This rail guides a carriage on a bed-top leg exerciser and holds a plug-in hip support. Measure x from its foot end, y outward from its middle, z up from the bed.

- It spans 861 mm between two end plates, each held by M4 screws at (y, z) = (±19, 43) and (23, 8.8).
- The carriage is 27 wide, from z 30.5 to 44.5. Its pivot, at z 38, runs from x 73 to 827. Guides at its ends press up or down with 500 N.
- A 6 mm blade rises from the pivot through the top.
- A lead screw runs at y -11, z 22. Its nut cage is 21 wide and reaches down to z 14.
- A 16 x 20 bar at y 11, z 17 slides in 205 from the far end. It brings 171 N·m and a pull of 1100 N out of the rail, and locks with 5 mm pins on both sides at x 852.
- An 8 mm pivot pin goes in from outside at x 156.5.
- Floor plates at z 5 take M4 screws at y -1.6, x 28, 198, 686 and 744.
- Soft strips press into both sides at z 16.5, and two lips that cover the slot press into the top at y ±9. The machine's other rail is cut from the same extrusion and has cables pressed in underneath.
- 600 a year; wiped with disinfectant.

Carriage, screw and bar all run lengthwise, so one extruded section can hold it all: carriage way, screw channel and bar socket. I use 6063-T6, which extrudes well as a hollow, and anodise it for wiping.

The section is 54 wide, from z 5 to 51, with top corners of radius 16. The carriage's room is 49 wide. Its guides press down on a flat floor outward of the screw channel, and up on the roof at both sides of the slot. A 9 mm slot, milled from x 22 to 848, leaves the blade 1.5 a side.

The socket is 16.5 x 20.5. Over 205 mm the bar's 171 N·m becomes about 830 N at its inner end. The walls over and under the socket are only 1.75 thick, so the mouth's edge will bed in and needs an endurance test. The lock pins pass the bar's pull into side walls 1.55 and 2 thick. Even if the thinner took it all, it would bear 1100 / (5 x 1.55) = 142 N/mm², under the 170 at which 6063-T6 yields.

The end screws use ports in the section, tapped 13 deep. Cross holes are 9 mm for the pivot pin and 5.2 for the lock pins. The section also has dovetail grooves at the sides and top, and open grooves underneath.

CAD program (CadQuery, mm):

```python
"""Far rail."""

import math
import cadquery as cq

SIDES = (-1, 1)  # near and far
TAP_DRILL = {3: 2.5, 4: 3.3, 5: 4.2, 6: 5, 8: 6.8}


def sin(angle):
    return math.sin(math.radians(angle))


def cos(angle):
    return math.cos(math.radians(angle))


def tan(angle):
    return math.tan(math.radians(angle))


HIP_X, HIP_Z = 1136, 90
THIGH_LENGTH, THIGH_TILT = 410, 5.7
CALF_TILT = 14.5
STRUT_AT, STRUT_ANGLE, PIVOT_Z = 245, 44, 38
KNEE_X, KNEE_Z = HIP_X - THIGH_LENGTH * cos(THIGH_TILT), HIP_Z + THIGH_LENGTH * sin(THIGH_TILT)
STRUT_LENGTH = (KNEE_Z + STRUT_AT * sin(CALF_TILT) - PIVOT_Z) / sin(STRUT_ANGLE - CALF_TILT)
PIVOT_X = KNEE_X - STRUT_AT * cos(CALF_TILT) - STRUT_LENGTH * cos(STRUT_ANGLE - CALF_TILT)
FOOT_H, SHEET = 3, 2  # rubber feet; tray, cross plate and motor bracket
DECK_Z = FOOT_H + SHEET
RAIL_START, RAIL_END, RAIL_W, RAIL_TOP, RAIL_ROUND = 62, 923, 54, 51, 16
RAIL_LENGTH = RAIL_END - RAIL_START
WAY_FLOOR, WAY_ROOF, SLOT_W, SLOT_SPAN = 29, 46, 9, (84, 910)
WAY_HALF, WAY_CHANNEL, WAY_LEDGE = 24.5, 12.8, 25
WAY = [(14.5, WAY_ROOF, 1), (14.5, 38.6, 2.5), (WAY_HALF, 38.6, 1), (WAY_HALF, WAY_FLOOR, 1), (1.2, WAY_FLOOR, 2.5), (1.2, WAY_CHANNEL, 1),
       (-23, WAY_CHANNEL, 1), (-23, WAY_LEDGE - 2, 2.5), (-WAY_HALF, WAY_LEDGE, 1), (-WAY_HALF, 38.6, 1), (-14.5, 38.6, 2.5), (-14.5, WAY_ROOF, 1)]  # the carriage's room
WAY_CORNER = [(13.2, 36, 0), (13.2, 48.6, 0.8), (17.8, 46.9, 0.5), (15.3, 45, 1), (15.3, 42, 0), (19, 43, 0), (18, 39.3, 0), (21, 39.3, 1), (22.9, 41.7, 0.5), (WAY_HALF, 38.3, 1), (WAY_HALF, 36, 0)]  # hollowed round an open screw port
STRIP_RELIEF = [(25, 12.5, 0), (25, WAY_FLOOR - 2, 0.8), (21.25, WAY_FLOOR - 2, 0.8), (21.25, 12.5, 0.8)]  # behind the outer strip
FLOOR_RELIEF = [(-13.5, DECK_Z, 0), (-13.5, 10.8, 1), (-5.6, 10.8, 1), (-5.6, DECK_Z, 0)]
SOCKET_AT, SOCKET_Z, SOCKET_W, SOCKET_H, SOCKET_CORNER = 11, 17, 16.5, 20.5, 2  # way for the hip bar
KNEE_DUCT, SWITCH_DUCT, DUCT_Z, DUCT_D, DUCT_MOUTH = -22.9, -17.3, 8.6, 4, 2.8  # cables are pressed into two open grooves under the rail
PORTS, PORT_DEPTH, PORT_MOUTH = [(-19, 43), (19, 43), (23, 8.8)], 13, 60  # screw ports, open by so many degrees
FLOOR_SCREW_AT, TRAY_SCREWS_X, CROSS_SCREWS_X = -1.6, (90, 260), (748, 806)
STRIP_Z = 16.5
GROOVE_DEPTH = 2
GROOVE_MOUTH = 6.6
GROOVE_BACK = 8
LIP_AT = 9
LIP_T = 2
LIP_ROOT = 3
LIP_KERF = 3.2
PIVOT_PIN = 8
BUTTON_HOLE = 5.2
LOCK_X = 914


def rounded(corners):
    """A face through corners (x, y, radius)."""
    points = [c[:2] for c in corners]
    sketch = cq.Sketch().polygon([*points, points[0]])
    for x, y, radius in corners:
        if radius:
            sketch = sketch.vertices(cq.selectors.NearestToPointSelector((x, y, 0))).fillet(radius).reset()
    return sketch


def profile(corners):
    """A bar of the rail's length with rounded corners (y, z, radius)."""
    return cq.Workplane("YZ").placeSketch(rounded(corners)).extrude(RAIL_LENGTH)


def rail_section():
    """One extrusion serves both rails: the near one lies end for end."""
    section = profile([(RAIL_W / 2, DECK_Z, 1.5), (RAIL_W / 2, RAIL_TOP, RAIL_ROUND), (-RAIL_W / 2, RAIL_TOP, RAIL_ROUND), (-RAIL_W / 2, DECK_Z, 1.5)])
    for room in (WAY, *[[(s * y, z, r) for y, z, r in WAY_CORNER] for s in SIDES], STRIP_RELIEF, FLOOR_RELIEF):
        section = section.cut(profile(room))
    for s in SIDES:
        y = s * LIP_AT
        section = section.cut(profile([(y - LIP_T / 2, RAIL_TOP, 0), (y - LIP_ROOT / 2, RAIL_TOP - LIP_KERF, 0), (y + LIP_ROOT / 2, RAIL_TOP - LIP_KERF, 0), (y + LIP_T / 2, RAIL_TOP, 0)]))
    socket = cq.Workplane("YZ", origin=(0, SOCKET_AT, SOCKET_Z)).rect(SOCKET_W, SOCKET_H).extrude(RAIL_LENGTH).edges("|X").fillet(SOCKET_CORNER)
    section = section.cut(socket)
    ducts = [KNEE_DUCT, SWITCH_DUCT]
    section = section.cut(cq.Workplane("YZ").pushPoints([(y, DUCT_Z) for y in ducts]).circle(DUCT_D / 2).extrude(RAIL_LENGTH))
    section = section.cut(cq.Workplane("YZ").pushPoints([(y, DUCT_Z / 2) for y in ducts]).rect(DUCT_MOUTH, DUCT_Z).extrude(RAIL_LENGTH))
    section = section.cut(cq.Workplane("YZ").pushPoints(PORTS).circle(TAP_DRILL[4] / 2).extrude(RAIL_LENGTH))
    y, z = PORTS[2]
    section = section.cut(profile([(y, z, 0), *[(y + s * z * tan(PORT_MOUTH / 2), 0, 0) for s in SIDES]]))
    for s in SIDES:  # dovetail grooves for the side strips
        mouth, back = s * RAIL_W / 2, s * (RAIL_W / 2 - GROOVE_DEPTH)
        section = section.cut(profile([(mouth, STRIP_Z - GROOVE_MOUTH / 2, 0), (mouth, STRIP_Z + GROOVE_MOUTH / 2, 0), (back, STRIP_Z + GROOVE_BACK / 2, 0), (back, STRIP_Z - GROOVE_BACK / 2, 0)]))
    return section


slot = (
    cq.Workplane("XY", origin=(sum(SLOT_SPAN) / 2 - RAIL_START, 0, RAIL_TOP))
    .slot2D(SLOT_SPAN[1] - SLOT_SPAN[0], SLOT_W)
    .extrude(WAY_ROOF - RAIL_TOP - 1)
)
floor_threads = (
    cq.Workplane("XY", origin=(0, 0, DECK_Z))
    .pushPoints([(x - RAIL_START, FLOOR_SCREW_AT) for x in TRAY_SCREWS_X + CROSS_SCREWS_X])
    .circle(4 / 2)
    .extrude(10)
)
# the pivot pin goes in and out here
pivot_hole = cq.Workplane("XZ", origin=(PIVOT_X - RAIL_START, RAIL_W / 2, PIVOT_Z)).circle((PIVOT_PIN + 1) / 2).extrude(14)
# both pins of the hip catch
catch_hole = cq.Workplane("XZ", origin=(LOCK_X - RAIL_START, RAIL_W / 2 - GROOVE_DEPTH, SOCKET_Z)).circle(BUTTON_HOLE / 2).extrude(26)

body = rail_section().cut(slot)
for x, way in ((0, 1), (RAIL_LENGTH, -1)):
    body = body.cut(cq.Workplane("YZ", origin=(x, 0, 0)).pushPoints(PORTS).circle(4 / 2).extrude(way * PORT_DEPTH))
body = body.cut(floor_threads).cut(pivot_hole).cut(catch_hole)

result = body
```
